At the rear of a robot's base a sliding block limits how far the arm can turn. The base guides the block's lower end; this part guides its upper end.

From the arm's turning axis, with angles from straight back:
- A turning ring, 490 mm across, passes inside this part.
- The block's tongue is 24 mm wide with round ends, whose centres are 8° apart. It runs at radius 282 mm, 44.3° each way, and reaches 14.5 mm above the base's top.
- At either end of travel the tongue pushes with 62.5 kN along its path.
- The base offers six M16 threads: 348 mm back and 40 mm to each side, 344 back and 120, 274 back and 212.
- A gauge block stands on top, close to the ring, at radius 259 mm and 37° to the right. It has two M5 screws 30 mm apart.

One per robot, 1,000 a year. The part comes off when the block is changed.

Everything this part does lies in one plane, so a laser cuts it from plate, slot and screw holes included. Only the two M5 holes, drawn at 5 mm, are too small for a laser in this thickness: they are drilled 4.2 mm and tapped afterwards.

The slot is 24.3 mm wide, so the tongue slides with 0.3 mm of play. Its end centres lie 48.3° from the rear, which is the travel plus half the tongue.

The thickness is 15 mm, just over the tongue's reach. The round end then bears 62.5 kN on 24 × 14.5 mm, or 180 MPa. That is half the yield of S355, which would do for this alone. Beyond each slot end 38 mm of plate remain, and two shear planes of 38 × 15 mm see 55 MPa.

The weak spot is beside the slot end. The 51 mm of plate outside the slot carry nearly the whole push, as the strip inside it is long and thin, and the push runs 38 mm from their middle. Bending gives 62.5 kN × 38 mm / 6,500 mm³, or 365 MPa, and the pull adds 82: 447 MPa at the slot's edge. S355 would yield there, being 92 MPa short, so the plate is cut from S690QL, which yields at 690 MPa and leaves 243 MPa in hand.

The inner edge is cut at radius 250 mm, 5 mm clear of the ring. That leaves a 20 mm strip for the gauge block. All edges but those of the screw holes are broken 0.3 mm.

CAD program (FreeCAD, mm):

```python
"""Tower plate. The origin lies on the arm's turning axis, level with the base's top; -X points straight back and -Y to the right."""

import math
import FreeCAD as App
import Part
from FreeCAD import Vector

RANGE = {"A1": (-185, 185)}
EDGE = 0.3


def polar(radius, angle):
    return radius * math.cos(math.radians(angle)), radius * math.sin(math.radians(angle))


def both_sides(half):
    """Corners mirrored about the first axis."""
    return [*half, *((u, -v) for u, v in reversed(half) if v)]


A1_FLANGE = 490
GAUGE_REACH, HOLDER, HOLDER_BOLTS = 20, (12, 44, 20), [(0, -15), (0, 15)]  # from the gauge block's outer face to the turning ring; the block's size; its screws
HOLDER_OFF = GAUGE_REACH - HOLDER[0] / 2
TOWER_REAR = -372
TOWER_HALF = 150
STOP_OUT, STOP_MEETS = 282, 38.3  # the sliding block's radius; its angle from the arm's striker as they meet
STOP_SWING = RANGE["A1"][1] - 180 + STOP_MEETS + 1
STOP_TONGUE, TONGUE_ANGLE, TRACK_PLAY = 24, 4, 0.3  # width; half the angle between its round ends
TOWER_BOLTS = both_sides([(-348, 40), (-344, 120), (-274, 212)])


def stop_track(swing=STOP_SWING, play=TRACK_PLAY):
    half = swing + TONGUE_ANGLE
    start, end = 180 - half, 180 + half
    r = (STOP_TONGUE + play) / 2
    inner = [Vector(*polar(STOP_OUT - r, a)) for a in (start, 180, end)]
    outer = [Vector(*polar(STOP_OUT + r, a)) for a in (start, 180, end)]
    start_tip = Vector(*polar(STOP_OUT, start)) + Vector(*polar(r, start - 90))
    end_tip = Vector(*polar(STOP_OUT, end)) + Vector(*polar(r, end + 90))
    return Part.Face(Part.Wire([
        Part.Arc(*outer).toShape(),
        Part.Arc(outer[2], end_tip, inner[2]).toShape(),
        Part.Arc(inner[2], inner[1], inner[0]).toShape(),
        Part.Arc(inner[0], start_tip, outer[0]).toShape(),
    ]))


TOWER_PLATE = 15  # of S690QL: the tongue's push brings 447 MPa beside the slot's end
A1_GAUGE_ANGLE = 217
BASE_GAUGE = (App.Placement(Vector(), App.Rotation(Vector(0, 0, 1), A1_GAUGE_ANGLE))
              * App.Placement(Vector(A1_FLANGE / 2 + HOLDER_OFF, 0, 0), App.Rotation()))
GAUGE_BOLTS = [BASE_GAUGE.multVec(Vector(u, v, 0)) for u, v in HOLDER_BOLTS]

corners = [Vector(u, v, 0) for u, v in both_sides([(TOWER_REAR, TOWER_HALF), (-292, 240), (-150, 280)])]
plate = Part.Face(Part.makePolygon(corners + corners[:1])).extrude(Vector(0, 0, TOWER_PLATE))
plate = plate.cut(Part.makeCylinder(A1_FLANGE / 2 + 5, TOWER_PLATE + 2, Vector(0, 0, -1)))
plate = plate.makeFillet(8, [e for e in plate.Edges if e.BoundBox.ZLength > 1])

track = stop_track().extrude(Vector(0, 0, TOWER_PLATE + 2))
track.translate(Vector(0, 0, -1))
plate = plate.cut(track)
plate = plate.makeChamfer(EDGE, [e for e in plate.Edges if e.BoundBox.ZLength < 1])

holes = [(17.5, TOWER_BOLTS), (5, [(p.x, p.y) for p in GAUGE_BOLTS])]
for d, centres in holes:
    for x, y in centres:
        plate = plate.cut(Part.makeCylinder(d / 2, TOWER_PLATE + 2, Vector(x, y, -1)))

result = plate
Part.show(result)
```
